Under each leg of a child's press-together toy chair goes a foot that stands on the table and keeps the leg's pegs off it. The leg's lower edge is flat within 0.1 mm, 110 mm long and 20 mm thick; from its middle, two pegs point down at x = -20 and 20 mm, 9.5 mm long, 9.47 ±0.015 mm across the foot and 9.15 mm along it, straight for 6.5 mm and then rounded. Other blocks will use pegs at -40, 0 and 40 mm. The foot may raise the leg by 15 mm at most and must stay within 120 x 25 mm in plan. It takes up to 100 N straight down, has to stay on when the chair is lifted, and must come off by hand; 40,000 a year are needed.

A 9.5 mm peg must not reach the table, so the foot is 10 mm high and leaves 0.5 mm. The plan follows the leg at 110 x 20 mm, with 7 mm corners.

A solid bar would sink round its holes. This is a shallow tray, injection moulded in ABS, with a 2 mm floor, a rim 2 mm thick up to its step, and five 13 mm tubes on a 20 mm pitch, enough for either set of pegs. The rim stops at 8 mm, so the leg always rests on the tubes. Under 100 N their ends see about 0.4 MPa on average (five rings of 51 mm²).

Flats 9.40 ±0.015 mm apart in each hole grip the peg by 0.07 mm, or 0.04 to 0.10 mm at the ends of both tolerances. An ordinary moulding tolerance could use up that grip, so the pins that form the holes are lapped to size after the first shots. The flats have no draft from 3.5 to 6.5 mm deep, where the peg's straight part ends. Ribs 1.2 mm thick tie the tubes to the rim.

The mould parts on a 0.5 mm step round the rim, 7 mm up, where a slight mismatch between the halves is hard to see.

The model, in CadQuery:

```python
"""Foot strip. A shallow tray on z = 0; the leg stands on its five tubes."""

import math
import cadquery as cq

PITCH = 20
HOLES = 5                   # large holes along a block
THICK = PITCH               # of the leg, and the foot's width
BORDER = 5                  # added at each end, beyond the five pitches
LENGTH = HOLES * PITCH + 2 * BORDER
HOLE_D = 9.7
MOUTH_D = 10                # the lead-in at the top of each hole
LEAD_ANGLE = 25
LEAD_DEPTH = 0.8            # runs out inside the hole
WALL_DRAFT = 1              # on the rim, inside and out
CORE_DRAFT = 0.5            # in the holes, and on the tubes and ribs
TAPER = math.tan(math.radians(CORE_DRAFT))
HOLE_FLATS = 9.4            # across the lands
LAND_LENGTH = 3             # ends where a seated peg's shank ends
PEG_LENGTH = 9.5
PEG_TIP_R = 3
PEG_SHANK = PEG_LENGTH - PEG_TIP_R
FOOT_HEIGHT = THICK / 2     # over the tubes, one socket deep: the pegs stay clear of the table
FOOT_RIM_HEIGHT = 8
FOOT_CORNER_R = 7
FOOT_EDGE_R = 0.5
FOOT_SEAM = 7               # height of the line round the rim, a step on which the mould parts
FOOT_STEP = 0.5
FOOT_WALL = 2               # rim and floor
FOOT_TUBE_D = 13
FOOT_RIB = 1.2
FOOT_RIB_HEIGHT = 7
FOOT_ROOT_R = 0.5


def socket_flat():
    """The plastic behind one flat of a large hole, on +x: drafted at the mouth, straight along the land, drafted below it."""
    flat, depth = HOLE_FLATS / 2, THICK / 2
    land_bottom = depth - PEG_SHANK
    land_top = land_bottom + LAND_LENGTH
    return (
        cq.Workplane("XZ")
        .polyline([(flat - TAPER * land_bottom, 0), (HOLE_D, 0), (HOLE_D, depth), (flat + TAPER * (depth - land_top), depth),
                   (flat, land_top), (flat, land_bottom)])
        .close()
        .extrude(flat, both=True)
    )


def socket_core():
    """A gripping hole that narrows from its chamfered mouth down to z = 0."""
    r, depth = HOLE_D / 2, THICK / 2
    flat = socket_flat()
    core = (
        cq.Workplane("XZ")
        .polyline([(0, 0), (r - TAPER * depth, 0), (r, depth), (0, depth)])
        .close()
        .revolve(360, (0, 0, 0), (0, 1, 0))
    )

    # Four flats, so that a peg grips either way round, and the lead-in
    for angle in (0, 90, 180, 270):
        core = core.cut(flat.rotate((0, 0, 0), (0, 0, 1), angle))
    lead_in = cq.Solid.makeCone(
        MOUTH_D / 2 - LEAD_DEPTH * math.tan(math.radians(LEAD_ANGLE)), MOUTH_D / 2, LEAD_DEPTH,
        cq.Vector(0, 0, depth - LEAD_DEPTH),
    )
    return core.union(cq.Workplane(obj=lead_in))


def rounded_rect(length, width, radius):
    return cq.Sketch().rect(length, width).vertices().fillet(radius)


seam = cq.Workplane("XY", origin=(0, 0, FOOT_SEAM))
floor = cq.Workplane("XY", origin=(0, 0, FOOT_WALL))
hole = socket_core()
foot = seam.placeSketch(rounded_rect(LENGTH, THICK, FOOT_CORNER_R)).extrude(-FOOT_SEAM, taper=WALL_DRAFT, combine=False)

# The rim steps in above the seam
rim = (
    seam.placeSketch(rounded_rect(LENGTH - 2 * FOOT_STEP, THICK - 2 * FOOT_STEP, FOOT_CORNER_R - FOOT_STEP))
    .extrude(FOOT_RIM_HEIGHT - FOOT_SEAM, taper=WALL_DRAFT, combine=False)
)
foot = foot.union(rim).edges("<Z or >Z").fillet(FOOT_EDGE_R)
ledge = foot.faces("|Z").faces(">Z[1]").val()
foot = foot.newObject(ledge.innerWires()[0].Edges()).fillet(FOOT_STEP / 2)

# Hollow
hollow = (
    cq.Workplane("XY", origin=(0, 0, FOOT_RIM_HEIGHT))
    .placeSketch(rounded_rect(LENGTH - 2 * FOOT_WALL, THICK - 2 * FOOT_WALL, FOOT_CORNER_R - FOOT_WALL))
    .extrude(FOOT_WALL - FOOT_RIM_HEIGHT, taper=WALL_DRAFT)
)
foot = foot.cut(hollow)

# Tubes
tubes = (
    floor.rarray(PITCH, PITCH, HOLES, 1)
    .circle(FOOT_TUBE_D / 2)
    .extrude(FOOT_HEIGHT - FOOT_WALL, taper=CORE_DRAFT, combine=False)
)
foot = foot.union(tubes)

# Ribs that tie the tubes to the rim, and radii at all roots
ribs = (
    floor.rarray(PITCH, PITCH, HOLES, 1)
    .rect(FOOT_RIB, THICK - FOOT_WALL)
    .extrude(FOOT_RIB_HEIGHT - FOOT_WALL, taper=CORE_DRAFT, combine=False)
)
foot = foot.union(ribs)
rib_ends = foot.edges().filter(
    lambda e: FOOT_WALL + FOOT_ROOT_R < e.Center().z < FOOT_RIB_HEIGHT - FOOT_ROOT_R
    and abs(math.remainder(e.Center().x, PITCH)) < FOOT_RIB
).vals()
floor_edges = foot.faces("|Z").faces(">Z[1]").edges().vals()
foot = foot.newObject(rib_ends + floor_edges).fillet(FOOT_ROOT_R)

# Holes
holes = cq.Workplane("XY").rarray(PITCH, PITCH, HOLES, 1).eachpoint(lambda loc: hole.val().moved(loc))
foot = foot.cut(holes)

result = foot
```
